This is the tube by which a dial indicator is clamped in its stand, and it also guides the measuring spindle. Datum: the flat seat on the case, outward positive.

- Case: aluminium, with a 7.00 mm bore through a 6.5 mm wall. The seat is 8.5 mm across and lies 0.5 mm below the rim.
- Spindle: 3.992 mm, hardened and ground, runs dry and slides 10.5 mm. Its other guide starts 51 mm behind the datum. Both guides are lapped in line after assembly.
- Contact point: 5 mm across, comes in to +25.5 mm.
- Stand: clamps on 8 h6 and needs 15 mm of it.

With the stand holding the stem, a hard push on the spindle pulls the case away from it with 100 N. Workshop air, 10 to 40 °C. We need 20,000 a year.

The stem has to be a clamping diameter, a bearing and an anchor at once. I turn it from 303 stainless, which cuts freely and doesn't rust in the hand, then ream it, grind the outside to 8 h6 and hone the guide.

It stands 19.5 mm out from the seat, so 18.4 mm of full diameter is clear of the rim and 6 mm remains before the contact point. Only the outer 6.5 mm of the bore is the 4 mm guide. The rest is opened to 4.3 mm: the guide then sits as far as possible from the other one, and there is less to hone and lap.

A 7.03 mm spigot, 7 mm long, presses into the case up to the 8 mm shoulder, which sets its depth. I estimate at least 230 N of grip against the 100 N pull, to be confirmed by test. Chamfers of 0.3 mm on the spigot and 0.6 mm on the nose lead it into the case and the stand.

The model, in CadQuery:

```python
"""Stem."""

import cadquery as cq

TIGHT = 0.03
EDGE = 0.2
CHAMFER = 0.3
SEAT_D = 7
STEM_D = 8
STEM_L = 19.5
STEM_CHAMFER = 0.6
SPIGOT_L, GUIDE_BORE, GUIDE_L, CLEAR_BORE = 7, 4, 6.5, 4.3   # the guide lies at the outer end, far from the spindle's other one

body = (
    cq.Workplane("XY")
    .circle(STEM_D / 2)
    .extrude(STEM_L)
    .faces(">Z").edges().chamfer(STEM_CHAMFER)
    .faces("<Z").workplane()
    .circle((SEAT_D + TIGHT) / 2)
    .extrude(SPIGOT_L)
    .faces("<Z").edges().chamfer(CHAMFER)
)

result = (
    body
    .faces(">Z").workplane().hole(GUIDE_BORE)
    .faces("<Z").workplane().hole(CLEAR_BORE, SPIGOT_L + STEM_L - GUIDE_L)
    .faces(">Z").edges(cq.selectors.RadiusNthSelector(0)).chamfer(EDGE)
)
```
